Behind each emergency stop button on a forklift's gantry, the live contacts stick out of a 5 mm steel wall and need a cover against dust and hands. From the button's axis and the wall's inner face, the contact block is 30 wide, 38 high and 42 deep; two M4 threads in the wall lie 27 above and below the axis. A post stands beside it, with its near face 33.5 from the axis and leaning 3.4°, and the contacts' lead leaves through a 12 mm hole in that post, 29 from the wall. Away from the post the wall ends in a round edge, 41 from the axis, and the cover must not stand out past it. Indoors, 5 to 40 °C; 800 covers a year.

A deep cup with two screw wells would take several welded pieces in sheet metal. In ABS it is one moulding, and the tool is small enough to pay at 800 a year.

The cup is 56 deep with 2.5 mm walls and 1° of draft, so it leaves the tool cleanly and clears the 42 mm contacts. It is rounded toward the open side, with 38 mm corner radii, and flat toward the post, 31 from the axis, which just clears the leaning face.

The screws sit at the bottom of two wells on 3 mm feet, so short M4 screws will do. The wells widen toward the outside, where a driver enters and the tool's cores pull out. They leave room for the 38 mm contact block between them.

The 12 mm lead hole in the flat side, 29 from the wall, is drilled afterwards. Moulding it would need a sliding core in the tool.

The part in CadQuery (millimetres):

```python
"""Stop pod."""

import math
import cadquery as cq

CLEAR = {3: 3.4, 4: 4.5, 5: 5.5, 6: 6.6, 8: 9, 10: 11, 12: 13.5, 14: 15.5, 16: 17.5, 20: 22}
LEAD_D = 12
HALF = 530  # half the body's width
SKIN = 5
SKIN_Y = HALF - SKIN
POST_WIDE = 50
POST_Y = SKIN_Y - POST_WIDE / 2
POST_GAP = 4  # between the post and the wall
LOWER_Y = POST_Y - POST_GAP
POD_R = 40
POD_DEEP = 56
POD_WALL = 2.5
POD_FOOT = 3
POD_SCREWS = [(0, -27), (0, 27)]


def pod_body(inset):
    def section(z):
        r = POD_R - inset - z * math.tan(math.radians(1))
        return (
            cq.Sketch()
            .polygon([(-r, -r), (r - 9, -r), (r - 9, r), (-r, r), (-r, -r)])
            .vertices("<X")
            .fillet(r - 2)
            .reset()
            .vertices(">X")
            .fillet(r - 32)
            .reset()
            .moved(cq.Location(cq.Vector(0, 0, z)))
        )

    return (
        cq.Workplane("XY")
        .placeSketch(section(0), section(POD_DEEP - inset))
        .loft(ruled=True)
        .faces(">Z")
        .edges()
        .fillet(4 - inset)
    )


def pod_moulding():
    """z = 0 lies on the wall's inner face, and x points to the post."""
    ceiling = POD_DEEP - POD_WALL
    well_profile = (
        cq.Sketch()
        .polygon([(0, 0), (5.6, 0), (6.5, ceiling), (7.5, ceiling), (7.5, POD_DEEP - 1), (0, POD_DEEP - 1), (0, 0)])
        .vertices(cq.selectors.NearestToPointSelector((6.5, ceiling, 0)))
        .fillet(0.8)
        .reset()
    )
    well = cq.Workplane("XZ").placeSketch(well_profile).revolve(360, (0, 0, 0), (0, 1, 0))
    bore = (
        cq.Workplane("XZ")
        .polyline([
            (0, 0),
            (CLEAR[4] / 2, 0),
            (CLEAR[4] / 2, POD_FOOT),
            (3.8, POD_FOOT),
            (4.7, POD_DEEP),
            (0, POD_DEEP),
        ])
        .close()
        .revolve(360, (0, 0, 0), (0, 1, 0))
    )

    pod = pod_body(0).cut(pod_body(POD_WALL))
    for u, v in POD_SCREWS:
        pod = pod.union(well.translate((u, v, 0))).cut(bore.translate((u, v, 0)))
    return pod


lead_hole = (
    cq.Workplane("YZ", origin=(POD_R - 14, 0, SKIN_Y - LOWER_Y))
    .circle(LEAD_D / 2)
    .extrude(10)
)

result = pod_moulding().cut(lead_hole)
```
